Robot arm pedestal, upper plate, 120 a year. Zero is the arm's first axis. The arm's cast foot is 138 x 108, its corners rounded to 12 mm, with its middle at x = 22, y = 0, and is open below, so this plate must close it against dirt. The foot is 6 thick and has holes for M8 x 16 screws 56 and 47 from that middle, and for 5 mm dowels at (60, -48) and (-20, 48). Below, a 90 mm square steel tube with a 4 mm wall, on the same middle, is to be welded on. Directly under the four M8 places, 147 lower, sit the heads of the screws that hold the pedestal to the deck, and a hex key must get to them from above before the arm is fitted. The arm turns with 34 N m at peak and, at full speed, tilts the joint with up to 130 N m. It must stand parallel to the deck.

I make this a plain mild steel plate, laser-cut to the foot's own outline of 138 x 108 so that the two end flush, and 12 mm thick. It has no opening in the middle, so it closes the arm's base.

The thickness comes from the threads. An M8 x 16 screw goes 10 mm past the foot, and 12 mm takes that without a nut below. A nut would have room there, as the screws stand 11 mm outside the tube, but threads save four loose pieces and a second spanner. The peak torque puts only 34 / 0.073 / 4 = 116 N sideways on each screw place, and the tilt pulls at two of them with 130 / 0.094 / 2 = 690 N each, which is little for M8.

Welding pulls a plate out of flat, so the seat is made afterwards: the plate is cut from 15 mm stock, and once it is welded the top is faced down to 12 mm, parallel to the pedestal's foot, then drilled, tapped and reamed for the dowels in that state. The four threaded holes run right through, outside the tube, and a straight key passes down them to the deck screws. The two dowel holes are blind, as right through they would come out less than 3 mm from the tube and cut into its weld. They are drilled 9 mm deep and reamed for 8 mm, which takes half of the 16 mm dowel. The drill's tip goes 1.5 mm deeper, and leaves 1.5 mm of plate under it.

The model, in OpenSCAD:

```openscad
// Pedestal top. It closes the arm's base below. A straight hex key reaches the screws that hold the pedestal to the deck through its M8 holes.

$fn = 96;

eps = 0.01;

PEDESTAL_T = 12;
PLATE_L = 138;
PLATE_W = 108;
PLATE_R = 12;
PLATE_X = 22;
PLATE_BOLTS = [56, 47];
BASE_DOWEL = 5;
BASE_DOWEL_HOLE = 9;  // blind, to stay clear of the tube's weld; without the drill's tip, and reamed for 8
BASE_DOWELS_AT = [[60, -48], [-20, 48]];

PLATE_HOLES = [for (i = [-1, 1], j = [-1, 1]) [PLATE_X + i * PLATE_BOLTS[0], j * PLATE_BOLTS[1]]];

// Holes down from the top face, z = 0
module drill(places, d, depth) {
    for (p = places)
        translate([p[0], p[1], -depth])
            cylinder(d = d, h = depth + eps);
}

module slab(length, width, z0, z1, r, x = 0, y = 0) {
    translate([x, y, z0])
        linear_extrude(z1 - z0)
            offset(r)
                square([length - 2 * r, width - 2 * r], center = true);
}

difference() {
    slab(PLATE_L, PLATE_W, -PEDESTAL_T, 0, PLATE_R, PLATE_X);
    drill(PLATE_HOLES, 8, PEDESTAL_T + eps);
    drill(BASE_DOWELS_AT, BASE_DOWEL, BASE_DOWEL_HOLE);
}
```
